Between the steel of a ten-pole stator and its coils stands this piece, one pushed in from each end of the 30 mm stack; 6,000 are needed a year. Heights are from the stack's end. The poles are 4.8 mm wide, every 36°, with shoe backs 19.3 mm and yoke flats 25 mm from the axis. Coils of 0.29 mm wire are wound over it under tension, with end turns up to 3.6 mm thick, and reach about 105 °C. At one end each coil finishes on two 0.5 mm square pins, 25 mm out along the pole and 3 mm to each side, which start at 1.2 mm height and must hold while wire is wrapped and soldered. A ring-shaped circuit board rests there at 4.5 mm; it has 3.4 mm wide notches at every second pole, from 23.7 mm radius outward.

Wire tension and solder heat ask for a stiff, heat-resistant plastic, so it is moulded in PA6-GF30. One shape serves both ends; the pin holes stay empty at one of them.

Slot liners 14.8 mm long reach almost to the stack's middle, leaving 0.4 mm between the two pieces for length tolerance. They are 0.95 mm thick at the root and about 0.7 mm at the tip, after 0.5° of draft on each face. A gap of 0.05 mm lets them slide past the steel.

Caps 0.8 mm thick cover the poles. Walls at shoe and yoke rise to 4.5 mm and keep the 3.6 mm end turns from spilling. The outer wall also carries the board, and five lugs, 3 mm wide, enter its notches.

Each pin stands in a 2 mm boss with a round hole of 0.65 mm, 2.2 mm deep. The square pin measures 0.71 mm over its corners, so only these bite. A gap 1.8 mm wide in the wall at each pin leaves room for the wrapped wire.

The part in CadQuery (millimetres):

```python
"""Insulator. z = 0 lies on the stack's end; the liners reach to its middle."""

import math
import cadquery as cq

DRAFT = 1
POLES = 10
PHASES = 5
POLE_STEP = 360 / POLES
POLE_W = 4.8
SHOE_R = 19.3  # axis to the back of a pole shoe
YOKE_R = 25  # axis to the yoke's inner flats
SLOT_R = 0.4
LINER = 1  # steel to coil
LINER_GAP = 0.05
LINER_L = 14.8
LINER_DRAFT = 0.5
LINER_LIP = 5.3  # half the width behind a shoe
CAP_T = 0.8
GUIDE_H = 4.5
LUG_W = 3
LUG_H = 1.5
TERMINAL_AT = (25, 3)  # along a pole, and to each side of it
TERMINAL_SEAT = 0.65
TERMINAL_IN = 2.2
TERMINAL_BOSS_D = 2
TERMINAL_BOSS_H = 3.4
WRAP_ROOM = 1.8  # the gap in the guide wall round a wrap


def tan(degrees):
    return math.tan(math.radians(degrees))


def turned(point, degrees):
    c, s = math.cos(math.radians(degrees)), math.sin(math.radians(degrees))
    return (point[0] * c - point[1] * s, point[0] * s + point[1] * c)


POLE_ANGLES = [POLE_STEP * (k + 0.5) for k in range(POLES)]
LUG_ANGLES = POLE_ANGLES[::2]
COIL_ENDS = [(TERMINAL_AT[0], side * TERMINAL_AT[1]) for side in (-1, 1)]
TERMINALS = [turned(end, a) for a in POLE_ANGLES for end in COIL_ENDS]


def liner_outline(z, inset):
    """One slot's liner, open toward the bore; the slot's middle lies on +x."""
    def side(gap):
        points = [
            (SHOE_R + gap, LINER_LIP - inset),
            (SHOE_R + gap, POLE_W / 2 + gap),
            (YOKE_R - gap, POLE_W / 2 + gap),
            (YOKE_R - gap, (YOKE_R - gap) * tan(POLE_STEP / 2)),
        ]
        lower = [turned(p, -POLE_STEP / 2) for p in points]
        return lower + [(x, -y) for x, y in lower[-2::-1]]

    outer, inner = side(LINER_GAP + inset), side(LINER - inset)
    outline = cq.Wire.makePolygon([cq.Vector(x, y, z) for x, y in outer + inner[::-1]], close=True)
    corners = [
        v for v in outline.Vertices()
        if min(math.dist(v.toTuple()[:2], p) for p in outer[1:-1]) < 0.01
    ]
    return outline.fillet2D(SLOT_R - inset, corners)


def over_corners(flats_r):
    """Diameter over the corners of a polygon with a flat to each pole."""
    return 2 * flats_r / math.cos(math.pi / POLES)


def yoke_outline(flats_r, corner_r):
    """The yoke's inner flats with rounded corners; a corner lies on +x."""
    return (
        cq.Sketch()
        .regularPolygon(over_corners(flats_r) / 2, POLES, angle=POLE_STEP / 2)
        .vertices()
        .fillet(corner_r)
        .reset()
    )


def around(shape, start):
    """Copies of a shape, one for each pole."""
    return cq.Workplane("XY").polarArray(0, start, 360, POLES).eachpoint(shape)


shoe, yoke = SHOE_R + LINER_GAP, YOKE_R - LINER_GAP
wall = LINER - LINER_GAP
guide_l = GUIDE_H - CAP_T
lean = guide_l * tan(DRAFT)

# caps over the poles
insulator = (
    cq.Workplane("XY")
    .placeSketch(yoke_outline(yoke, SLOT_R))
    .extrude(CAP_T)
    .cut(cq.Workplane("XY").polygon(POLES, over_corners(yoke - wall)).extrude(CAP_T))
    .polarArray((shoe + yoke) / 2, POLE_ANGLES[0], 360, POLES)
    .rect(yoke - shoe - wall, POLE_W + 2 * LINER)
    .extrude(CAP_T)
    .polarArray(shoe + wall / 2, POLE_ANGLES[0], 360, POLES)
    .rect(wall, 2 * LINER_LIP)
    .extrude(CAP_T)
    .pushPoints(TERMINALS)
    .circle(TERMINAL_BOSS_D / 2)
    .extrude(CAP_T)
)

# the walls that keep the end turns
yoke_core = (
    cq.Workplane("XY", origin=(0, 0, CAP_T))
    .polygon(POLES, over_corners(yoke - wall))
    .workplane(offset=guide_l)
    .polygon(POLES, over_corners(yoke - wall + lean))
    .loft()
)
yoke_guide = (
    cq.Workplane("XY", origin=(0, 0, CAP_T))
    .placeSketch(
        yoke_outline(yoke, SLOT_R),
        yoke_outline(yoke - lean, SLOT_R - lean).moved(cq.Location((0, 0, guide_l))),
    )
    .loft()
    .cut(yoke_core)
)
shoe_guide = (
    cq.Workplane("XY", origin=(shoe + wall / 2, 0, CAP_T))
    .rect(wall, 2 * LINER_LIP)
    .workplane(offset=guide_l)
    .rect(wall - 2 * lean, 2 * (LINER_LIP - lean))
    .loft()
)
insulator = insulator.union(yoke_guide).union(around(shoe_guide.val(), POLE_ANGLES[0]))

# bosses for the terminal pins
boss_l = TERMINAL_BOSS_H - CAP_T
boss = cq.Solid.makeCone(
    TERMINAL_BOSS_D / 2, TERMINAL_BOSS_D / 2 - boss_l * tan(DRAFT), boss_l, cq.Vector(0, 0, CAP_T)
)
insulator = insulator.union(cq.Workplane("XY").pushPoints(TERMINALS).eachpoint(boss))
wraps = (
    cq.Workplane("XY", origin=(0, 0, TERMINAL_BOSS_H))
    .pushPoints(COIL_ENDS)
    .box(2 * TERMINAL_BOSS_D, WRAP_ROOM, GUIDE_H, centered=(True, True, False))
    .pushPoints(COIL_ENDS)
    .circle(TERMINAL_SEAT / 2)
    .extrude(-TERMINAL_IN)
)
insulator = insulator.cut(around(wraps.val(), POLE_ANGLES[0]))

# lugs locate the connection board
lugs = (
    cq.Workplane("XY", origin=(0, 0, GUIDE_H))
    .polarArray(yoke - wall / 2, LUG_ANGLES[0], 360, PHASES)
    .rect(wall - 2 * lean, LUG_W)
    .extrude(LUG_H)
)
insulator = insulator.union(lugs)

liner = cq.Solid.makeLoft(
    [liner_outline(0, 0), liner_outline(-LINER_L, LINER_L * tan(LINER_DRAFT))]
)
insulator = insulator.union(around(liner, 0))

result = insulator
```
